A robot's claw closes when a bronze nut is drawn toward the palm. You design the screw that draws it. Zero is the front face of the spindle behind the palm; outward is positive.

- The gear motor's tang, 4 mm thick on an 8 mm shaft, reaches from -7.5 to -1.5 mm in a 10.5 mm bore. It gives 4.5 N m at 70 rpm.
- A bronze thrust washer lies from 0 to 1.5 mm. A needle thrust bearing, 10 mm bore and 24 outside, lies from 4.6 to 8.6. Both sit in a 24.5 mm well.
- The palm's wall, bore 10.2 mm, ends at 12.
- The nut is 24 mm long. Its middle travels from 28.9 mm, shut, to 47.1, open, and must be stopped there.

Closing pulls with up to 4,600 N. The jaws must stay shut with the motor off, and a full stroke may take 9 s. Expect grit and rain. 40 a year.

The needle bearing's bore sets the diameter at 10 mm. The stroke of 18.2 mm in 9 s at 70 rpm needs a lead of at least 1.7 mm, so I take 2. Its lead angle of about 4° is below the friction angle, so the jaws stay shut without power.

A collar of 23 by 3 mm runs between washer and needle bearing. The needle bearing takes the closing pull, where friction would cost grip.

The thread starts after a relief 7.4 mm in diameter and 4 wide, where the tool runs out. There the pull gives 4,600 N / 43 mm² = 107 MPa, plus some 54 MPa of shear from the torque. Turned 42CrMo4 bears that, but needs grease against rust.

A milled slot, 4.1 mm wide and 6 deep, takes the tang. The outer end, at 59.1 mm, has an M5 thread for a screw and washer that stop the nut when the claw is fully open.

The model, in FreeCAD:

```python
"""Grip screw. z points outward; the front face of the spindle, zero in the brief, lies at z = PALM_X = 114."""

import math
import FreeCAD as App
import Part
from FreeCAD import Vector


def polar(radius, angle, centre=(0, 0)):
    return centre[0] + radius * math.cos(math.radians(angle)), centre[1] + radius * math.sin(math.radians(angle))


OPENING_MAX = 250
LEAD_IN = 0.5
GRIP_MOTOR_X = 104
PALM_X = 114
PALM_FLOOR = 126
GRIP_SCREW_D = 10
NUT_HALF = 12
COLLAR_D = 23
COLLAR_T = 3
THRUST_T = 1.5
FINGER_PIVOT = (152, 36)
FINGER_REACH = (159, -23)
LEVER_L = 22.5


def half_section(*corners):
    """The half section of a round piece through corners (diameter, z), or (diameter, z, chamfer)."""
    points = [Vector(c[0] / 2, 0, c[1]) for c in corners]
    broken = []
    for k, corner in enumerate(corners):
        near = (points[k - 1], points[(k + 1) % len(points)])
        broken += [points[k] + (n - points[k]).normalize() * corner[2] for n in near] if len(corner) > 2 else [points[k]]
    return Part.Face(Part.makePolygon(broken + [broken[0]]))


def finger_swing(opening):
    """How far the fingers' links have turned from shut."""
    length = math.hypot(*FINGER_REACH)
    return math.degrees(math.asin((FINGER_REACH[1] + opening / 2) / length) - math.asin(FINGER_REACH[1] / length))


def nut_place(opening):
    return polar(LEVER_L, LEVER_ANGLE + finger_swing(opening), FINGER_PIVOT)[0]


LEVER_ANGLE = -90 - finger_swing(OPENING_MAX) / 2
GRIP_SCREW_END = nut_place(OPENING_MAX) + NUT_HALF  # a washer there stops the nut

tail, collar = GRIP_MOTOR_X + 3, PALM_X + THRUST_T + 0.05
screw = half_section((0, tail), (GRIP_SCREW_D, tail, LEAD_IN), (GRIP_SCREW_D, collar), (COLLAR_D, collar), (COLLAR_D, collar + COLLAR_T), (GRIP_SCREW_D, collar + COLLAR_T),
                     (GRIP_SCREW_D, PALM_FLOOR), (7.4, PALM_FLOOR), (7.4, PALM_FLOOR + 4), (GRIP_SCREW_D, PALM_FLOOR + 4), (GRIP_SCREW_D, GRIP_SCREW_END, 1.2), (0, GRIP_SCREW_END))
screw = screw.revolve(Vector(0, 0, 0), Vector(0, 0, 1), 360)
screw = screw.cut(Part.makeBox(12, 4.1, 6, Vector(-6, -2.05, tail)))
screw = screw.cut(Part.makeCylinder(5 / 2, 11, Vector(0, 0, GRIP_SCREW_END - 11)))

result = screw
Part.show(result)
```
